Under the deck of a drone hangs a bay with a 4.3 kg battery. The bay must not sway fore and aft when the craft lands or brakes. Four equal pieces, two on each side, tie it to the deck; 400 are needed a year.

- Lower fixing: an M3 thread, 8 mm deep, at height 225, 10 mm from mid-length.
- Upper fixing: the same thread at height 324, 181 mm from mid-length.
- Both threads open in one upright plane, 81 mm from the craft's middle. A thin cover lies 5.5 mm outside it.
- On each side, one piece runs forward and one aft.
- Worst push: 210 N, fore or aft, shared by both sides.
- Air must pass between the pieces to the battery. Damp air, up to 40 °C.

The two fixings lie √(171² + 99²) = 197.6 mm apart. On each side one piece leans forward and one aft, so whichever way the bay pushes, one of them pulls. I therefore size each as a tie and don't count on the other in compression; a strip this thin would buckle early.

The pull is 210/2 × 197.6/171 = 121 N. A strip 9 mm wide and 3 mm thick keeps 16.8 mm² beside its 3.4 mm hole, so the stress is 7 MPa. Phenolic laminate is light and carries that easily, in damp air too.

Thickness is set by the cover: 3 mm of plate and a 1.65 mm button head leave about 0.9 mm free. The narrow strip lets air reach the battery.

Round ends follow the holes, and the flat outline is routed from plate in one setting. The part has no hand, so one pattern serves all four places.

CAD program (CadQuery, mm):

```python
"""Brace, drawn flat: the origin is at the lower hole, x runs to the upper hole, and z points away from the bay."""

import math
import cadquery as cq

PLATE = 3  # thickness of this piece, of the deck and of the bay's end walls
CLEAR = {2: 2.4, 3: 3.4, 4: 4.5, 5: 5.3, 6: 6.6}
ARM_Z = 347
DECK_GAP = 30
LOWER_Z = ARM_Z - DECK_GAP / 2 - PLATE
BOX = (132, 336, 200)
BOX_Z = 28
BAY_Y = 173
FACE_Y = BAY_Y + PLATE  # outer face of the bay's end wall, from mid-length
BAR = 10
BAR_Y, BAR_Z = FACE_Y + BAR / 2, LOWER_Z - BAR / 2
TRAY_Z = BOX_Z + BOX[2] + 3
RAIL = 12
TRAY_RAIL_Z = TRAY_Z - RAIL / 2
BRACE_W = 9
BRACE_Y = 10
BRACE_L = math.dist((BRACE_Y, TRAY_RAIL_Z), (BAR_Y, BAR_Z))

result = (
    cq.Workplane("XY")
    .center(BRACE_L / 2, 0)
    .slot2D(BRACE_L + BRACE_W, BRACE_W)
    .pushPoints([(-BRACE_L / 2, 0), (BRACE_L / 2, 0)])
    .circle(CLEAR[3] / 2)
    .extrude(PLATE)
)
```
